The right arm of a toy figure swings 27 degrees each way while the figure rolls. It lifts nothing; it only has to look like an arm with an open hand. Datum: the shoulder's axis on the arm's inner face, outward positive, arm hanging.

It turns on a 6 mm peg that ends 7 mm out. The peg has a flange, 10 mm across, at -0.15 mm. Two wings, 13 mm across and 2.6 mm thick, lie fore and aft from 1.95 to 4.95 mm. A child must fit the arm without tools, and it mustn't come off in use. A rail at -0.15 mm, 15.2 mm below the axis, can steady it.

The head drives it through a 4.4 mm ball, 12.5 mm above the axis. The ball's centre moves 6.3 mm fore and aft, and between 1.5 and 2.4 mm inside the datum.

Room: 12 mm outward, 4.5 mm inward to the body's side, 60 mm from the axis. A child may force the arm with 0.45 N m. 50,000 a year.

The wings ask for a bayonet. A 1.8 mm web has a 6.25 mm hole and a cross slot set at 108 degrees to the arm's forward line. The arm goes on turned well away from its working position; within the 27 degree swing the slot stays 45 degrees or more from the wings.

The ball runs between two lugs, 4.65 mm apart at their tips and 3.7 mm high. They run from 8.8 to 18.5 mm from the axis, because the ball's distance changes from 12.5 to 14 mm as it swings. In mid-swing the ball reaches 0.7 mm past the inner face, into the hollow of the shoulder ring. Forced with 0.45 N m at the end of the swing, a lug takes 32 N at 2.4 mm from its root, about 10 MPa.

The ring is 32 mm across, so its rim reaches the rail and the arm can't tilt far. Below it a 3 mm arm leads to an open claw, 49 mm from the axis at most.

It is moulded in ABS, with lugs, hollow and slot all drawing inward from one core.

CAD program (CadQuery, mm):

```python
"""Right arm."""

from math import cos, radians, sin, tan
import cadquery as cq

WALL = 1.5
DRAFT = 1  # degrees
FINE_DRAFT = 0.6  # on ribs, bores and guiding faces
PLAY = 0.25  # running clearance, on the diameter or at each end
LEAD = 0.3  # lead-in chamfer
MARK_DEPTH = 0.2  # of the round marks on face and arms
SHOULDER_D = 6
WING_SPAN = 13
WING_T = 2.6
DISC_R, DISC_H, DISC_RIM, DISC_WEB_R, DISC_WEB_T = 16, 6.3, 2.6, 8.5, 1.8
KEYHOLE_ANGLE, ARM_T, ARM_PANEL = 108, 3, (1.6, 0.5)
ARM_OUTLINE = [(-6.5, -14), (-6.5, -22), (-3.5, -28.5), (23, -32), (23.5, -26.8), (5.3, -22.7), (5.3, -14.5)]
ARM_PANEL_TOP, ARM_PANEL_END = -18.5, 20
CLAW_AT, CLAW_D, CLAW_BORE, CLAW_W, CLAW_GAP, CLAW_ANGLE = (29, -29.5), 15, 9, 7, 6, -15
LUG_T, LUG_H, LUG_R, LUG_PROUD = 2.2, 3.7, (8.8, 18.5), 0.7
ARM_MARK_D, ELBOW_MARK_AT, WEB_MARK_R, WEB_MARK_ANGLE = 3.4, (-1.5, -23.5), 5.8, 55
YOKE_BALL_D = 4.4


def polar(r, angle, about=(0, 0)):
    return about[0] + r * cos(radians(angle)), about[1] + r * sin(radians(angle))


def slope(length, draft=FINE_DRAFT):
    return length * tan(radians(draft))


FORK = YOKE_BALL_D + PLAY


def drafted(outline, z0, z1, draft=FINE_DRAFT):
    """Extrudes the outline from z0 to z1; it narrows by the draft on the way."""
    prism = outline.extrude(abs(z1 - z0), taper=draft)
    if z1 < z0:
        prism = prism.mirror("XY")
    return prism.translate((0, 0, z0))


def turned(profile):
    """Revolves a closed outline of (radius, z) about Z."""
    return profile.revolve(360, (0, 0, 0), (0, 1, 0))


def lugs(z0, z1, more=0):
    """The fork on a shoulder disc that takes a ball of the head's yoke."""
    inner, outer = FORK / 2 - slope(LUG_H) - more, FORK / 2 + LUG_T + more
    y0, y1 = LUG_R[0] - more, LUG_R[1] + more
    outline = (
        cq.Sketch()
        .push([((inner + outer) / 2, (y0 + y1) / 2)])
        .rect(outer - inner, y1 - y0)
        .reset()
        .vertices()
        .fillet(0.9 + more)
    )
    lug = drafted(cq.Workplane("XY").placeSketch(outline), z0, z1)
    return lug.union(lug.mirror("YZ"))


crown = (DISC_WEB_R + DISC_R) / 2 - 0.3
hollow = turned(
    cq.Workplane("XZ")
    .moveTo(DISC_WEB_R + 1.3, 0)
    .lineTo(DISC_WEB_R + 1.4, DISC_WEB_T)
    .threePointArc((crown, DISC_H - WALL), (DISC_R - WALL, DISC_WEB_T))
    .lineTo(DISC_R - 1.4, 0)
    .close()
).cut(lugs(DISC_H, 0, slope(DISC_H) + 0.05))

panel = (
    cq.Workplane("XY", origin=(0, 0, ARM_T - ARM_PANEL[1]))
    .polyline(ARM_OUTLINE)
    .close()
    .offset2D(-ARM_PANEL[0], "intersection")
    .extrude(ARM_PANEL[1])
    .intersect(
        cq.Workplane("XY")
        .box(ARM_PANEL_END + DISC_R, ARM_PANEL_TOP + 3 * DISC_R, 2 * ARM_T, centered=False)
        .translate((-DISC_R, -3 * DISC_R, 0))
    )
)

claw_mouth = CLAW_BORE / 2 + slope(CLAW_W)
claw = turned(
    cq.Workplane("XZ")
    .polyline([
        (CLAW_BORE / 2, 0),
        (CLAW_D / 2 + slope(CLAW_W), 0),
        (CLAW_D / 2, CLAW_W - 0.6),
        (CLAW_D / 2 - 0.6, CLAW_W),
        (claw_mouth + 0.6, CLAW_W),
        (claw_mouth, CLAW_W - 0.6),
    ])
    .close()
)
claw_gap = cq.Workplane("XY").polyline([
    (0, -CLAW_GAP / 2 + 0.6),
    (CLAW_D, -CLAW_GAP / 2 - 0.6),
    (CLAW_D, CLAW_GAP / 2 + 0.6),
    (0, CLAW_GAP / 2 - 0.6),
]).close()
claw = claw.cut(drafted(claw_gap, CLAW_W, 0))

# the lugs run on over the ring
ribs = lugs(0, DISC_H + 1).intersect(
    turned(
        cq.Workplane("XZ")
        .moveTo(DISC_WEB_R, 0)
        .lineTo(LUG_R[1] + 1, 0)
        .lineTo(LUG_R[1] + 1, DISC_RIM - 1)
        .threePointArc((crown + 1, DISC_H + LUG_PROUD), (DISC_WEB_R, DISC_H - LUG_PROUD))
        .close()
    )
)

disc = turned(
    cq.Workplane("XZ")
    .moveTo(0, 0)
    .lineTo(DISC_R, 0)
    .lineTo(DISC_R - 0.05, DISC_RIM)
    .threePointArc((crown, DISC_H), (DISC_WEB_R + 0.1, DISC_RIM))
    .lineTo(DISC_WEB_R, DISC_WEB_T)
    .lineTo(0, DISC_WEB_T)
    .close()
)

part = (
    drafted(cq.Workplane("XY").polyline(ARM_OUTLINE).close(), 0, ARM_T, DRAFT)
    .cut(panel)
    .union(disc)
    .union(claw.rotate((0, 0, 0), (0, 0, 1), CLAW_ANGLE).translate((*CLAW_AT, 0)))
    .union(ribs)
    .union(lugs(0, -LUG_H))
    .cut(cq.Workplane("XY", origin=(0, 0, DISC_WEB_T)).circle(DISC_WEB_R + 0.05).extrude(DISC_RIM))
    .cut(hollow)
    .cut(cq.Workplane("XY").slot2D(WING_SPAN + 1.6, WING_T + 0.4, KEYHOLE_ANGLE).extrude(DISC_WEB_T))
)

shoulder_r = (SHOULDER_D + PLAY) / 2
part = part.cut(
    turned(
        cq.Workplane("XZ")
        .polyline([(0, 0), (shoulder_r + LEAD, 0), (shoulder_r, LEAD), (shoulder_r, DISC_WEB_T), (0, DISC_WEB_T)])
        .close()
    )
)

for at, z in ((ELBOW_MARK_AT, ARM_T - ARM_PANEL[1]), *[(polar(way * WEB_MARK_R, WEB_MARK_ANGLE), DISC_WEB_T) for way in (1, -1)]):
    part = part.cut(cq.Workplane("XY", origin=(*at, z - MARK_DEPTH)).circle(ARM_MARK_D / 2).extrude(MARK_DEPTH))

result = part
```
